- Gives a wood lathe's spindle its four speeds: 2800, 1950, 1000 and 500 rev/min. The belt is moved by hand.
- Datum: x = 0 at the pulley's outer end, x pointing to the spindle bearing, whose middle is at x 81.
- Shaft 28 mm with a key 8 × 7 × 40. A nut clamps the pulley against a spacer at x 56.
- Motor: 7.5 N m at 1400 rev/min, axis 467 mm below. Its pulley has datum diameters 133, 117, 83.5 and 52 at x 7, 21, 35 and 49.
- Belt: Z section, 10 × 6, 1250 long. The hinged motor takes up small differences.
- The doorway's edge, at x 3 to 6, comes within 79 mm of the spindle axis. The belt must pass there.
- Runs both ways, in fine dust.
- 300 needed a year.

Speeds and motor pulley lead to datum diameters of 66.5, 84, 117 and 146 mm. Each pair adds up to 198 to 201 mm, so one belt fits all four steps.

The smallest step stands outermost, in the doorway. Its rim is 70.5 mm across and leaves 44 mm for the belt. The largest, 150 mm across, would leave 4 mm there, and the belt could not pass. This order also puts the hardest pull nearest the bearing: 7.5 N m / 26 mm = 288 N on the slow step, 32 mm from the bearing's middle.

I turn it from 6061-T6 bar. It weighs about 1.2 kg (0.43 dm³), where steel would hang 3.4 kg on the spindle's free end. It is balanced, as the large rim runs at 22 m/s.

The grooves are 9.7 to 9.9 mm wide at 14 mm pitch. The lip at each groove's outer side is 2.1 mm thick at the rim and 4.9 to 5.2 mm at the groove's floor. At the inner side the next, larger step backs the wall; only the 146 mm groove has such a lip there too. The 66.5 mm step's groove has 34° and the other three 38°, all 8.5 mm wide on the datum diameter. A Z belt's wedge narrows as it bends, so it needs 34° up to 80 mm and 38° above. With 36° for all four, each groove would be 2° off: the belt would bear on part of its flanks only and wear early. The same belt runs on the motor pulley, so I ask its designer for 34° on the 52 mm step and 38° on the other three. The key presses on the hub with 21 N m / 14 mm / (32 × 3 mm²) = 16 MPa.

The part in OpenSCAD (millimetres):

```openscad
// Spindle pulley. Its axis is z here: z = 0 is the outer end, and z runs as the brief's x.

$fn = 180;
eps = 0.01;

PULLEY_STEP = 14;
SPINDLE_STEPS = [66.5, 84, 117, 146];
PULLEY_L = PULLEY_STEP * len(SPINDLE_STEPS);
PULLEY_BORE = 28;

KEY_WIDTH = 8;
KEY_HUB_DEPTH = 3.3;  // DIN 6885, depth in hub

// The corners (r, z) of a stepped shaft: each land is [diameter, z of its end]; both ends and the bore are chamfered.
function steps(start, lands, bore, lead = 0.5, bore_lead = 0.5) =
    let (
        n = len(lands),
        r0 = lands[0][0] / 2,
        r1 = lands[n - 1][0] / 2,
        z1 = lands[n - 1][1],
        r = bore / 2
    )
    [
        [r0 - lead, start],
        [r0, start + lead],
        for (k = [0 : n - 2]) each [
            [lands[k][0] / 2, lands[k][1]],
            [lands[k + 1][0] / 2, lands[k][1]]
        ],
        [r1, z1 - lead],
        [r1 - lead, z1],
        [r + bore_lead, z1],
        [r, z1 - bore_lead],
        [r, start + bore_lead],
        [r + bore_lead, start]
    ];

module keyway(bore, width, depth, length) {
    translate([0, -width / 2 - 0.01, -eps])
        cube([bore / 2 + depth, width + 0.02, length + 2 * eps]);
}

// A Z belt's groove angle on the datum diameter d.
function groove_angle(d) = d > 80 ? 38 : 34;

function half(rise, d) = 4.25 + rise * tan(groove_angle(d) / 2);

// The Z section, 8.5 wide on the datum diameter d.
module belt_section(d, depth) {
    top = 2 + eps;
    polygon([
        [d / 2 + top, -half(top, d)],
        [d / 2 + top, half(top, d)],
        [d / 2 - depth, half(-depth, d)],
        [d / 2 - depth, -half(-depth, d)]
    ]);
}

module step_pulley(diameters, bore) {
    lands = [for (k = [0 : len(diameters) - 1]) [diameters[k] + 4, PULLEY_STEP * (k + 1)]];

    difference() {
        rotate_extrude()
            difference() {
                polygon(steps(0, lands, bore));
                for (k = [0 : len(diameters) - 1])
                    translate([0, PULLEY_STEP * (k + 0.5)])
                        belt_section(diameters[k], 7);
            }
        keyway(bore, KEY_WIDTH, KEY_HUB_DEPTH, PULLEY_L);
    }
}

step_pulley(SPINDLE_STEPS, PULLEY_BORE);
```
